This upper shell of a quadcopter's folding arm holds a motor, a rotor bearing and the hinge. The datum is the crossing of motor and rotor axes, with x outward and z up. A 3.6 mm hinge post stands at x = −50 between faces 6.55 mm apart, and a toothed disc presses on the knuckle's top to hold it at two angles 124° apart with 200 mN m. This arm folds clockwise, seen from above. Fixed stops meet a neck 7 mm wide.

The motor, 7 × 20 mm, lies inward from x = −8.2 and sheds up to 2 W. Its two 0.7 mm leads leave past the post. A bush, 3 mm across and 2 mm long, sits from z = 3.42 to 5.42, above a 10 mm gear; the rotor hub starts at z = 6.8. A collar on the 1.5 mm rotor shaft ends at z = 3.3 and passes the lift to the bush. A cover closes the arm at z = −3.2 with three 1.4 × 4 mm screws, at x = −6.6, y = ±3.25 and at x = −37, y = 0. A guard pushes on from outside, with a tenon 3 mm wide and 1.5 mm thick, and two barbs on its clip catch 0.75 mm deep in the pod's sides at x = −0.6. The rotor lifts 0.35 N. Yearly number: 400,000.

The loads are small: the rotor's lift bends the arm with 0.35 N × 50 mm = 18 N mm, and a hand that folds it with 200 N mm. So the walls can be as thin as the mould fills well: 0.9 mm on the pod and about 1 mm along the arm. ABS is stiff and takes screws.

The shell is 10 mm wide over the motor. Cross ribs bored to 6.92 mm grip the can with 0.08 mm of crush. A slot 11 × 3 mm lets the rotor's wash in above it, and three slits on each edge let it out.

The pod widens to 13.8 mm for the gear and ends at z = 6.4, below the hub. A boss with three crush ribs takes the bush.

The knuckle is 10 mm across, with a 3.8 mm bore in an inner sleeve. The leads run between sleeve and rim and leave by a wide window. Notches in its top face match the toothed disc. A slotted rib pinches the leads, so a tug does not reach the motor.

Slots at the seam take the guard's tenon and its catches.

CAD program (build123d, mm):

```python
"""Arm B."""

from functools import cache
from math import cos, radians, sin, tan
from build123d import *

WALL = 0.9
STOUT_WALL = 1
DRAFT = 1.0
SLIGHT_DRAFT = 0.6  # ribs, bosses, bores and the knuckle
PLAY = 0.15  # each side of a moulded running fit
TIGHT = 0.08  # interference on the diameter, over the crests of the motor's crush ribs
SMALL_PILOT = 1.1
SMALL_SCREW_LENGTH = 4
ARM_LENGTH = 50
FOLD = 124
KNUCKLE_R, KNUCKLE_HALF, KNUCKLE_ROOF, NECK_HALF = 5, 3.2, 1.3, 3.5
POST_D = 3.6
SLEEVE_R, WIRE_RING_R = 2.85, 3.7
LEAD_D, LEAD_GRIP = 0.7, 1.2  # 28 AWG, and the slot that pinches a pair
WIRE_WINDOW, WIRE_WINDOW_TOP = 190, -1.2  # degrees of the knuckle's rim
CAM_R = 4
CAM_FOOT = 0.1
CAM_ANGLE = 36
DETENT_LIFT = 0.3
DETENT_FLANK = 35
DETENT_CREST = 0.6
SEAM = -KNUCKLE_HALF
ARM_ROWS = [(-44, 3.6, 3.9), (-42.5, 3.7, 4.8), (-26, 5, 4.8), (-4, 5, 4.8)]  # x, half width, half depth
POD_R = 6.9
POD_SHOULDER = 4.3
POD_CROWN_R = 4.4
POD_TOP = 6.4
BAND_FROM, BAND_TO, BAND_HALF, BAND_TOP = -9, -3, 5.7, 5.2
BAND_GROOVE_X, BAND_GROOVE, BAND_GROOVE_DEPTH = -6.1, 1, 0.4
VENT_XS, VENT_WIDTH, VENT_INNER, VENT_TOP, VENT_BOTTOM = (-15, -18.5, -22), 1.3, 3.1, 3.4, -2.1
INLET_FROM, INLET_TO, INLET_HALF = -24, -13, 1.5  # the rotor's wash enters over the motor and leaves by the vents
SOCKET_END, SOCKET_HALF, SOCKET_TOP = 11, 2.6, -0.3
SOCKET_POST_X, SOCKET_POST_D, SOCKET_POST_TOP, SOCKET_TAB_TOP = 7.7, 3.2, 2.9, 1
POD_SCREW_X, POD_SCREW_Y, ROOT_SCREW_X, BOSS_D = -6.6, 3.25, -37, 3.1
ROOT_BOSS_FACE = -2.6
CRADLE_XS, LEAD_GRIP_X, LEAD_GRIP_Y, BULKHEAD_X = (-11.5, -25.2), -32.5, -1.6, -44.4
MOTOR_D = 7
MOTOR_LENGTH = 20
MOTOR_FACE = -8.2
SHAFT_D = 1.5
COLLAR_TOP = 3.3
BUSH_D, BUSH_LENGTH, BUSH_BOSS_D, BUSH_TIGHT, CRUSH_RIB_D = 3, 2, 5.2, 0.05, 1
PLAY_UP = 0.12
UPPER_BUSH = COLLAR_TOP + PLAY_UP
CAGE_INSIDE = [(35.9, -1.6), (44, 9.6), (44, 15.7), (35.2, 27.3)]  # radius, z
CLIP_END = -2.5
TENON_END = 5.2
TENON_HALF = 1.6
GUARD_PLAY = 0.1
CLIP_CATCH = -0.6


def level(z):
    return Plane.XY.offset(z)


def toward(angle, length=1):
    return Vector(length * cos(radians(angle)), length * sin(radians(angle)))


def peg(x, y, z0, z1, d, draft=SLIGHT_DRAFT):
    """A round boss or core pin, d across at z0, that narrows toward z1."""
    height = abs(z1 - z0)
    base = Plane((x, y, z0), z_dir=(0, 0, z1 - z0))
    return Solid.make_cone(d / 2, d / 2 - height * tan(radians(draft)), height, base) if draft else Solid.make_cylinder(d / 2, height, base)


def pad(corners, z0, z1, draft=SLIGHT_DRAFT, radius=0):
    """An outline at z0 that is drawn toward z1 and narrows on its way."""
    area = sum(a[0] * b[1] - a[1] * b[0] for a, b in zip(corners, [*corners[1:], corners[0]]))
    with BuildPart() as body:
        with BuildSketch(level(z0)) as plan:
            Polygon(*corners[::1 if area > 0 else -1], align=None)
            if radius:
                fillet(plan.vertices(), radius)
        extrude(amount=abs(z1 - z0), taper=draft)
    return body.solid() if z1 > z0 else body.solid().mirror(level(z0))


def rib(x0, x1, y0, y1, z0, z1, draft=SLIGHT_DRAFT, radius=0):
    return pad([(x0, y0), (x1, y0), (x1, y1), (x0, y1)], z0, z1, draft, radius)


def along(corners, y0, y1):
    """A front view (x, z) that runs from y0 to y1."""
    with BuildSketch(Plane.XZ.offset(-y0)) as front:
        Polygon(*corners, align=None)
    return Solid.extrude(front.sketch.face(), (0, y1 - y0, 0))


def turned(corners):
    """A half section (radius, z), revolved about z."""
    with BuildPart() as body:
        with BuildSketch(Plane.XZ):
            Polygon(*corners, align=None)
        revolve(axis=Axis.Z)
    return body.part


def lead_in(x, y, z, into, d, size=0.3):
    """The chamfer at the mouth of a bore of d that goes up (1) or down (-1) from z."""
    return Solid.make_cone(d / 2 + size, d / 2 - 0.1, size + 0.1, Plane((x, y, z), z_dir=(0, 0, into)))


def bar_section(x, half, z0, z1, radius):
    """A section of the arm, widest at the seam z0, with its far corners rounded."""
    lean = abs(z1 - z0) * tan(radians(DRAFT))
    with BuildSketch(Plane.YZ.offset(x)) as section:
        Polygon((-half, z0), (half, z0), (half - lean, z1), (lean - half, z1), align=None)
        fillet(section.vertices().group_by(Axis.Y)[-1 if z1 > z0 else 0], radius)
    return section.sketch


def arm_room(wall):
    """What the arm shell leaves free inside a wall of this thickness."""
    rows = [(ARM_ROWS[1][0] + wall, *ARM_ROWS[1][1:]), *ARM_ROWS[2:]]
    below, bar, roof = SEAM - 0.5, STOUT_WALL * wall / WALL, KNUCKLE_HALF - KNUCKLE_ROOF * wall / WALL
    with BuildPart() as room:
        loft([bar_section(x, half - bar, below, top - bar, 1.6 - wall) for x, half, top in rows], ruled=True)
        add(turned([(0, below), (POD_R - wall, below), (POD_R - wall - 0.13, POD_SHOULDER - wall / 2), (POD_CROWN_R - wall / 2, POD_TOP - wall), (0, POD_TOP - wall)]))
        add(peg(-ARM_LENGTH, 0, below, roof, 2 * (KNUCKLE_R - (KNUCKLE_R - WIRE_RING_R) * wall / WALL)))
        add(rib(-ARM_LENGTH, rows[0][0] + 1, wall - NECK_HALF, NECK_HALF - wall, below, roof))
    return room.part


def upper_vents():
    return [*[rib(x - VENT_WIDTH / 2, x + VENT_WIDTH / 2, side * VENT_INNER, side * 7, POD_TOP + 2, VENT_TOP, DRAFT) for x in VENT_XS for side in (1, -1)],
            rib(INLET_FROM, INLET_TO, -INLET_HALF, INLET_HALF, POD_TOP, VENT_TOP, 0, 1.2)]


def band_grooves():
    """One runs up each flank of the band, and leans with it."""
    return [rib(BAND_GROOVE_X - BAND_GROOVE / 2, BAND_GROOVE_X + BAND_GROOVE / 2, side * (BAND_HALF - BAND_GROOVE_DEPTH), side * 7, SEAM, POD_TOP, -DRAFT) for side in (1, -1)]


def rim_vents():
    return [rib(x - VENT_WIDTH / 2, x + VENT_WIDTH / 2, -6, 6, SEAM - 1, VENT_BOTTOM, DRAFT) for x in VENT_XS]


def guard_slots():
    """For the guard's tenon, and for the barb on each side of its clip."""
    top = CAGE_INSIDE[0][1] + GUARD_PLAY
    return [rib(TENON_END - 1, SOCKET_END + 1, -TENON_HALF, TENON_HALF, SEAM - 1, top, 0),
            *[rib(CLIP_END - PLAY, CLIP_CATCH, side * (POD_R - 2), side * (POD_R + 1), SEAM - 1, top + GUARD_PLAY, 0) for side in (1, -1)]]


def bush_seat(z0, z1):
    """A bore with three crush ribs. The bush is shut in between the bore's end and the collar of the rotor's shaft."""
    ribs = [peg(*tuple(toward(angle, (BUSH_D - BUSH_TIGHT + CRUSH_RIB_D) / 2))[:2], z0, z1, CRUSH_RIB_D, 0) for angle in (0, 120, 240)]
    return peg(0, 0, z0, z1, BUSH_D + 0.1, 0) - ribs


def knuckle_bore():
    return peg(-ARM_LENGTH, 0, KNUCKLE_HALF, SEAM, POST_D + 0.2)


def motor_seat():
    return Solid.make_cylinder(MOTOR_D / 2 - TIGHT / 2, MOTOR_LENGTH, Plane.YZ.offset(MOTOR_FACE - MOTOR_LENGTH))


def wire_window():
    return pad([(-ARM_LENGTH, 0), *[(toward(180 + k * WIRE_WINDOW / 4, 9).X - ARM_LENGTH, toward(180 + k * WIRE_WINDOW / 4, 9).Y) for k in range(-2, 3)]],
               SEAM - 0.5, WIRE_WINDOW_TOP, 0)


def detent(r0, r1, depth):
    """A tooth of the cam, or its notch, along +y; z = 0 is the knuckle's top."""
    flank = [(DETENT_CREST / 2 + (z + DETENT_LIFT) / tan(radians(DETENT_FLANK)), z) for z in (-depth, CAM_FOOT)]
    return along([*flank, *[(-x, z) for x, z in flank[::-1]]], r0, r1)


POD_SCREWS = [(POD_SCREW_X, POD_SCREW_Y), (POD_SCREW_X, -POD_SCREW_Y)]


@cache
def make_arm_a():
    """Upper shell of the arms that fold anticlockwise."""
    with BuildPart() as arm:
        loft([bar_section(x, half, SEAM, top, 1.6) for x, half, top in ARM_ROWS], ruled=True)
        add(turned([(0, SEAM), (POD_R, SEAM), (POD_R - 0.13, POD_SHOULDER), (POD_CROWN_R, POD_TOP), (0, POD_TOP)]))
        with BuildPart() as band:
            add(rib(BAND_FROM, BAND_TO, -BAND_HALF, BAND_HALF, SEAM, BAND_TOP, DRAFT))
            chamfer(band.edges().group_by(Axis.Z)[-1].filter_by(Axis.X), 1.4)
        add(peg(-ARM_LENGTH, 0, SEAM, KNUCKLE_HALF, 2 * KNUCKLE_R))
        add(rib(-ARM_LENGTH, ARM_ROWS[0][0] + 0.5, -NECK_HALF, NECK_HALF, SEAM, KNUCKLE_HALF))
        # socket of the guard, with its post and thumb tab
        add(rib(POD_R - 2, SOCKET_END, -SOCKET_HALF, SOCKET_HALF, SEAM, SOCKET_TOP, DRAFT, 0.6))
        add(peg(SOCKET_POST_X, 0, SOCKET_TOP - 0.2, SOCKET_POST_TOP, SOCKET_POST_D, DRAFT))
        add(rib(SOCKET_END - 1.1, SOCKET_END - 0.1, -1.3, 1.3, SOCKET_TOP - 0.2, SOCKET_TAB_TOP, DRAFT))
        add(band_grooves(), mode=Mode.SUBTRACT)
        add(arm_room(WALL), mode=Mode.SUBTRACT)
        add(guard_slots(), mode=Mode.SUBTRACT)
        add(peg(SOCKET_POST_X, 0, SOCKET_POST_TOP, SOCKET_TAB_TOP, SMALL_PILOT, 0), mode=Mode.SUBTRACT)
        # knuckle: wire window, sleeve, and the notches for open and folded
        add(wire_window(), mode=Mode.SUBTRACT)
        add(peg(-ARM_LENGTH, 0, KNUCKLE_HALF - 0.5, SEAM, 2 * SLEEVE_R + 0.1))
        add(knuckle_bore(), mode=Mode.SUBTRACT)
        add(lead_in(-ARM_LENGTH, 0, KNUCKLE_HALF, -1, POST_D + 0.2), mode=Mode.SUBTRACT)
        notch = detent(POST_D / 2 - 0.2, CAM_R + 0.15, DETENT_LIFT + 0.05)
        add([Location((-ARM_LENGTH, 0, KNUCKLE_HALF), (0, 0, CAM_ANGLE - fold + half)) * notch for fold in (0, FOLD) for half in (0, 180)], mode=Mode.SUBTRACT)
        # crush ribs that cradle the motor, and its back stop
        ceiling = ARM_ROWS[-1][2] - WALL / 2
        for x in CRADLE_XS:
            add(rib(x - 0.5, x + 0.5, -4.2, 4.2, ceiling - 0.3, 0.6))
        add(motor_seat(), mode=Mode.SUBTRACT)
        add(rib(MOTOR_FACE - MOTOR_LENGTH - 1.2, MOTOR_FACE - MOTOR_LENGTH - 0.1, -4.1, 4.1, ceiling - 0.3, 1.9))
        # a slotted rib grips the motor's leads, and a bulkhead backs the neck where it meets its stops
        add(rib(LEAD_GRIP_X - 0.6, LEAD_GRIP_X + 0.6, -3.8, 3.8, ceiling - 0.3, -1.7))
        add(rib(LEAD_GRIP_X - 1, LEAD_GRIP_X + 1, LEAD_GRIP_Y - LEAD_GRIP / 2, LEAD_GRIP_Y + LEAD_GRIP / 2, -1.8, -0.5, 0), mode=Mode.SUBTRACT)
        add(rib(BULKHEAD_X - 1.2, BULKHEAD_X + 1.2, -3.1, 3.1, KNUCKLE_HALF - 0.1, SEAM))
        add(rib(BULKHEAD_X - 2, BULKHEAD_X + 2, LEAD_GRIP_Y - LEAD_D - 0.05, LEAD_GRIP_Y + LEAD_D + 0.05, SEAM, SEAM + LEAD_D + 0.2, 2), mode=Mode.SUBTRACT)
        # screw bosses and the seat of the upper bush
        for x, y, face in [*[(x, y, SEAM) for x, y in POD_SCREWS], (ROOT_SCREW_X, 0, ROOT_BOSS_FACE)]:
            add(peg(x, y, ceiling - 0.3, face, BOSS_D))
            add(peg(x, y, face, face + SMALL_SCREW_LENGTH, SMALL_PILOT, 0), mode=Mode.SUBTRACT)
        add(peg(0, 0, POD_TOP - WALL / 2, UPPER_BUSH + 0.1, BUSH_BOSS_D))
        add(bush_seat(UPPER_BUSH, UPPER_BUSH + BUSH_LENGTH), mode=Mode.SUBTRACT)
        add(lead_in(0, 0, UPPER_BUSH + 0.1, 1, BUSH_D), mode=Mode.SUBTRACT)
        add(peg(0, 0, UPPER_BUSH, POD_TOP, SHAFT_D + 0.5, 0), mode=Mode.SUBTRACT)
        add(upper_vents(), mode=Mode.SUBTRACT)
        add(rim_vents(), mode=Mode.SUBTRACT)
    return arm.part


with BuildPart() as arm:
    add(make_arm_a().mirror(Plane.XZ))

result = arm.part
```
